- Stands behind a row of upright cardboard blanks and keeps them from falling back as a belt moves them forward.
- It is fixed upright on a steel foot, 44 wide, 600 long and 19 thick, weighing 4 kg. The foot rides on the same belt as the blanks and trails behind them.
- Datum: the foot's front end and top face. The post's front must be flush with the foot's front end.
- Blanks are 340 to 835 mm high, measured from the belt.
- If the blanks push harder than about 40 N at the post's top, the foot tips.
- The whole follower is lifted off by hand at each refill. 40 posts a year.

Height is the real choice. The tallest blank has its middle 417 mm above the belt. A 400 mm post on the 19 mm foot reaches 419, so it supports even that blank up to its middle. Going higher would add weight to lift and a longer lever for tipping the foot.

I use 38.1 mm square tube. It gives the cardboard a flat face, and leaves 3 mm of foot on each side for the weld. With a 2 mm wall it weighs 0.9 kg. Tipping limits the load to 40 N, so the stress is 40 x 400 / 3,300 = 5 MPa, and the wall is there for welding and knocks.

S235 tube is sawn to length. The ends are chamfered 0.4 inside and out, as the top is where people take hold.

CAD program (CadQuery, mm):

```python
"""Follower post. It stands on the foot's top face at z = 0. The origin is in the middle of the tube, so the foot's front end is at y = 19.05."""

import cadquery as cq

EDGE_BREAK = 0.4  # cut edges that lie open to the hand are ground to this chamfer
LIGHT_TUBE = (38.1, 38.1, 2)


def tube_blank(section, length):
    """Hollow section (width, depth, wall) along z, as sawn."""
    w, h, wall = section
    bore = (
        cq.Workplane("XY")
        .rect(w - 2 * wall, h - 2 * wall)
        .extrude(length)
        .edges("|Z")
        .fillet(0.5 * wall)
    )
    return (
        cq.Workplane("XY")
        .rect(w, h)
        .extrude(length)
        .edges("|Z")
        .fillet(1.5 * wall)
        .cut(bore)
    )


section = LIGHT_TUBE
length = 400

result = tube_blank(section, length).faces("<Z or >Z").edges().chamfer(EDGE_BREAK)
```
